A soft rubber boot covers the thumb joints of a prosthetic hand, and its 1 mm flange lies flush in the palm's skin. The flange needs a stiff rim behind it, so that both hand covers come off without disturbing the boot.

Datum: middle of the wrist face, X to the fingers, Y to the thumb, Z out of the palm. The rim stands on an aluminium bracket with its top at Z 19, which spans X 14 to 36 and Y -8 to 8.3 and has M2 threads at (17, -5.5) and (25, -5.5). It follows the curved palm round the boot's opening, about 33 mm long from X 7 to 40. The flange fills the palm's corner from X 2 to 46 and from about Y -3 outward. The palm cover beside it is 1.8 mm thick, the back cover 1.5 mm. The wrist's round cup, 43 mm in diameter, reaches to X 9.5.

The moving thumb pulls on the boot with about 2 N. Sweat is likely. 400 a year.

The rim is a doubly curved strip with feet that point another way, and it carries next to nothing. At 400 a year, printing in PA12 powder makes it without a mould, draft or parting line, and nylon stands sweat.

Its outer face follows the palm 1.05 mm below the skin: the flange and a glue line. It is about 2 mm thick, stiff enough to keep the flange in shape. The whole flange is bonded to it.

From Y 0 outward a lip 1.2 mm thick reaches 2 mm past the flange under the palm cover, and about 1 mm under the back cover. It lies 1.9 mm below the skin, so a 1.8 mm cover passes over it with 0.1 mm to spare and closes the seam from behind. The edge across the palm, at about Y -3, has no lip, because the heads of the feet's screws stand in its way. There some 40 mm of seam stays open behind, and sweat can reach the bracket and the screws, so the bracket must be anodised and the screws stainless.

Two feet, 4.6 mm wide and 1.2 mm thick, stand on the bracket with 2.4 mm holes for the M2 screws. Where the rim passes the bracket's front and the wrist's cup it is cut back by 0.25 mm for the printer's tolerance. Over the bracket's top, near its front edge, it clears by only 0.1 mm and thins to about 0.8 mm; a print that touches there is filed until both feet sit flat.

The part in CadQuery (millimetres):

```python
"""Boot frame. The boot's stiff rim. It stands on the thumb bracket and reaches under both covers, which so come off without the boot"""

import math
import cadquery as cq

SWING_AT = (21, 15, 14)  # the drive of the thumb's opposition, whose pin lies along X
THUMB_FOOT_FACE = 1
M2_CLEAR = 2.2
BOND = 0.05
HAND_ROWS = [(2, -24.5, 24.5, -24.5, 24.5, (2, 2), 0), (11, -34, 29, -25, 24, (2.3, 2.2), 0), (24, -40, 35, -26, 24, (2.5, 2.5), 0),
             (40, -40.5, 38.5, -26, 20, (2.5, 2.7), 0), (58, -40, 39.5, -24, 16, (3.4, 2.9), 0), (74, -39.5, 39.5, -21, 12.5, (3.9, 3.1), 0),
             (88, -39, 39, -17.5, 10, (4.5, 3.2), 0), (104, -38.5, 38.5, -12, 4, (4.5, 3.2), 0)]
PALM_WALL = 1.8
FRAME_SCREWS, FRAME_FOOT, FRAME_LIP = [(17, -5.5), (25, -5.5)], (4.6, 1.2), (2, 1.2)  # the boot's frame: width and thickness of its feet, and of its lip under the covers
BOOT_ROOT = [(38.5, 28), (40, 40), (40, 55), (37, 71), (30.5, 81), (22.5, 83), (15, 80), (10.5, 70), (8, 57), (7, 44),
             (7, 33), (7.5, 23), (9, 15), (12, 9.5), (16, 7), (20.5, 6.5), (25.5, 6.5), (30, 8.5), (34, 12.5), (36.5, 19)]
BOOT_RINGS = [((19.3, 32.5, 17.3), (16.3, 4.3, 0.8), (0, -10, 12), 2.3), ((18.5, 43.5, 19), (16.2, 1.4, 0.5), (0, -6.5, 11.8), 2.4)]
FOLDS, FOLD_DEPTH, FOLD_BIAS, FOLD_DEEPEST = 5, 3.5, 1.8, 285  # deepest between back and web, where opposition draws them out
CREST_R, BOOT_WALL, BOOT_FLANGE = 0.36, 0.8, 1  # the radius is a share of the folds' pitch
APRON = [(-8, -1.5), (41, -3.5), (46.5, 16), (43.5, 32), (42, 55), (-8, 55)]
PRINT_PLAY = 0.25
COLLAR_CUP = (32, 43)
COLLAR_END = 9.5
SEAT_PLAY = 0.1
BRACKET_X = (14, 36)
BRACKET_Y = (-8, 8.3)
BRACKET_ROOF = 4
BRACKET_TOP = SWING_AT[2] + THUMB_FOOT_FACE + BRACKET_ROOF


def cross_section(x, y0, y1, z0, z1, n, mid, slope):
    """The outline across X at x, above mid: y0 to y1 wide at height mid, up to z1 high. n: 2 an ellipse, 3 full, 6 nearly square; (above, below). It leans in from mid by slope, the draft."""
    y, half, high, power = (y0 + y1) / 2, (y1 - y0) / 2, z1 - mid, n[0]
    lean = min(slope * high, 0.6 * half)
    turns = [k * math.pi / 400 for k in range(401)]
    rise = [abs(math.sin(t)) ** (2 / power) if 0 < k < 400 else 0 for k, t in enumerate(turns)]
    fine = [cq.Vector(x, y + (half - lean * r) * math.copysign(abs(math.cos(t)) ** (2 / power), math.cos(t)), mid + high * r) for t, r in zip(turns, rise)]
    run = [0.0]
    for a, b in zip(fine, fine[1:]):
        run.append(run[-1] + (b - a).Length)
    points = [fine[0]]
    for k in range(1, 12):
        s = run[-1] * k / 12
        i = max(j for j, r in enumerate(run) if r <= s)
        points.append(fine[i] + (fine[i + 1] - fine[i]) * ((s - run[i]) / (run[i + 1] - run[i])))
    points.append(fine[-1])
    ways = [cq.Vector(0, -lean, way * high).normalized() * (run[-1] / 12) for way in (1, -1)]
    arch = cq.Edge.makeSpline(points, tangents=ways, parameters=list(range(13)), scale=False)
    return cq.Wire.assembleEdges([arch, cq.Edge.makeLine(cq.Vector(x, y0, mid), cq.Vector(x, y1, mid))])


def even(rows, count=20):
    """Rows at even steps, on curves that pass through the given ones and never overshoot them: a loft through uneven sections bulges."""
    flat = [(*r[:5], *r[5], r[6]) for r in rows]
    steps = [math.hypot(b[0] - a[0], max(abs(v - u) for u, v in zip(a[1:5], b[1:5]))) for a, b in zip(flat, flat[1:])]
    rates = [[(v - u) / h for u, v in zip(a, b)] for a, b, h in zip(flat, flat[1:], steps)]
    slopes = [rates[0], *([2 * p * q / (p + q) if p * q > 0 else 0 for p, q in zip(a, b)] for a, b in zip(rates, rates[1:])), rates[-1]]
    out = []
    for i in range(count):
        s, k = i * sum(steps) / (count - 1), 0
        while k < len(steps) - 1 and s > steps[k]:
            s, k = s - steps[k], k + 1
        t, h = s / steps[k], steps[k]
        r = [(1 + 2 * t) * (1 - t) ** 2 * a + t * (1 - t) ** 2 * h * p + t * t * (3 - 2 * t) * b + t * t * (t - 1) * h * q for a, b, p, q in zip(flat[k], flat[k + 1], slopes[k], slopes[k + 1])]
        out.append((*r[:5], (r[5], r[6]), r[7]))
    return out


def laid(rows, wall, past):
    """Even rows, a wall further in; with a wall they run past both ends."""
    if wall:
        def slope(k, i):
            a, b = rows[max(k - 1, 0)], rows[min(k + 1, len(rows) - 1)]
            return (b[i] - a[i]) / (b[0] - a[0])

        inner = [(r[0], *(r[i] + wall * math.hypot(1, slope(k, i)) * (1 if i % 2 else -1) for i in range(1, 5)), *r[5:]) for k, r in enumerate(rows)]
        first, last = inner[0], inner[-1]
        return even([(first[0] - past, *first[1:]), *inner[1:-1], (last[0] + past, *last[1:])])
    return even(rows)


def palm_body(wall=0.0, past=1.0, draft=1.5):
    """A smooth solid along X through the hand's rows (x, y0, y1, z0, z1, n, mid), above mid.
    With wall: the room inside, which runs past the open ends and reaches 1 past mid."""
    rows = [(*r[:6], r[6] - bool(wall)) for r in laid(HAND_ROWS, wall, past)]
    near = [(rows[max(k - 1, 0)], rows[min(k + 1, len(rows) - 1)]) for k in range(len(rows))]
    steep = [min(math.hypot(1, max(abs(b[1] - a[1]), abs(b[2] - a[2])) / (b[0] - a[0])), 4) for a, b in near]
    return cq.Solid.makeLoft([cross_section(*r, math.tan(math.radians(draft)) * s) for r, s in zip(rows, steep)])


TURNS = [(math.cos(k * math.pi / 10), math.sin(k * math.pi / 10)) for k in range(20)]


def oval_points(middle, long, cross, full):
    """Points round a section on two half axes."""
    return [middle + (long * c + cross * s) * (abs(c) ** full + abs(s) ** full) ** (-1 / full) for c, s in TURNS]


def hoop(points):
    """A smooth closed curve through the points, in two halves."""
    tangent = (points[1] - points[-1]) * 0.5
    halves = [(points[:11], [tangent, tangent * -1]), ([*points[10:], points[0]], [tangent * -1, tangent])]
    return [cq.Edge.makeSpline(list(half), tangents=ways, parameters=list(range(11)), scale=False) for half, ways in halves]


def polar(r, angle):
    return r * math.cos(math.radians(angle)), r * math.sin(math.radians(angle))


def on_skin(solid, inside, way):
    """The point where a line from inside leaves a body, and the skin's normal there."""
    inside, way = cq.Vector(*inside), cq.Vector(*way)
    within = cq.Edge.makeLine(inside, inside + way * 100).intersect(solid)
    point = max((v.Center() for v in within.Vertices()), key=lambda p: p.dot(way))
    skin = max(solid.Faces(), key=lambda f: f.Area())
    return point, skin.normalAt(point)


palm = palm_body()
boot_root = [on_skin(palm, (x, 0, 0), (0, *polar(1, angle))) for x, angle in BOOT_ROOT]
boot_rings = [oval_points(*(cq.Vector(*v) for v in ring[:3]), ring[3]) for ring in BOOT_RINGS]


def boot_sleeve(k, t):
    """The smooth sleeve on which the folds stand, at turn k, from the root (0) to the top fold (1)."""
    k %= len(TURNS)
    (point, normal), middle, top = boot_root[k], boot_rings[0][k], boot_rings[1][k]
    return (point + normal * 0.7) * ((1 - t) * (1 - 2 * t)) + middle * (4 * t * (1 - t)) + top * (t * (2 * t - 1))


def boot_meridian(k, wall):
    """The line along the boot's collar at turn k: through the skin, up to the flank of the first fold."""
    steps, (skin, up) = 2 * FOLDS - 1, boot_root[k]
    depth = FOLD_DEPTH + FOLD_BIAS * math.cos(math.radians(360 * k / len(TURNS) - FOLD_DEEPEST))

    def across_fold(t):
        return (boot_sleeve(k + 1, t) - boot_sleeve(k - 1, t)).normalized()

    t, sideways = 1 / steps, across_fold(0)
    out = (boot_sleeve(k, 2 * t) - boot_sleeve(k, 0)).cross(across_fold(t))  # as long as the pitch
    r = max(CREST_R * out.Length, BOOT_WALL + 0.25)
    root, crest = boot_sleeve(k, 0), boot_sleeve(k, t) + out.normalized() * (depth - r)

    # the flank's normal, seen along the fold
    across = (crest - root).cross(sideways)
    lean = math.asin(-r / across.Length)
    normal = across.normalized()
    first = normal * math.cos(lean) + sideways.cross(normal) * math.sin(lean)

    collar = up.cross(sideways).normalized()
    return [skin - up * 4 - collar * wall, root - (collar + first) * (wall / (1 + collar.dot(first)))]


def boot_body(wall):
    """The room in the boot's collar, open towards the top fold."""
    hoops = [hoop(points) for points in zip(*(boot_meridian(k, wall) for k in range(len(TURNS))))]
    hoops.append(hoop(boot_rings[1]))
    sides = [cq.Face.makeRuledSurface(a, b) for low, high in zip(hoops, hoops[1:]) for a, b in zip(low, high)]
    bottom = cq.Face.makeNSidedSurface(hoops[0], [])
    top = cq.Face.makeFromWires(cq.Wire.assembleEdges(hoops[-1]))
    return cq.Solid.makeSolid(cq.Shell.makeShell([bottom, *sides, top]))


def slab(x, y, z):
    """A block between two values on each axis; one number stands for plus and minus."""
    (x0, x1), (y0, y1), (z0, z1) = (sorted(v) if isinstance(v, tuple) else (-v, v) for v in (x, y, z))
    return cq.Workplane("XY", origin=(x0, y0, z0)).box(x1 - x0, y1 - y0, z1 - z0, centered=False)


def apron(grow=0.0):
    """The corner of the palm that belongs to the boot."""
    part = cq.Workplane("XY", origin=(0, 0, -2)).polyline(APRON).close().extrude(30).edges("|Z").fillet(6)
    if grow:
        part = part.faces(">Z").wires().toPending().offset2D(grow).extrude(-30, combine=False)
    return part


(width, thick), (reach, lip), under, hand = FRAME_FOOT, FRAME_LIP, PALM_WALL + SEAT_PLAY, (HAND_ROWS[0][0], 100)
foot = (
    slab(width / 2, (-width / 2, width), (0, thick))
    .union(slab(width / 2, (width - 1, width + 2), (0, 3)))
    .cut(cq.Workplane("XY").circle((M2_CLEAR + 0.2) / 2).extrude(thick))
)

rim = cq.Workplane(obj=palm_body(BOOT_FLANGE + BOND, 0.1)).intersect(apron()).intersect(slab(hand, 100, (0, 50)))
under_covers = cq.Workplane(obj=palm_body(under)).intersect(apron(reach)).intersect(slab(hand, (0, 50), (-0.9, 50)))
part = (
    rim.union(under_covers)
    .cut(cq.Workplane(obj=palm_body(under + lip)))
    .cut(slab((BRACKET_X[0], BRACKET_X[1] + PRINT_PLAY), BRACKET_Y[1] + PRINT_PLAY, (0, BRACKET_TOP + SEAT_PLAY)))
    .cut(cq.Workplane("YZ").circle(COLLAR_CUP[1] / 2 + PRINT_PLAY).extrude(COLLAR_END + PRINT_PLAY))
)
for x, y in FRAME_SCREWS:
    part = part.union(foot.translate((x, y, BRACKET_TOP)))

result = part.cut(cq.Workplane(obj=boot_body(BOOT_WALL)))
```
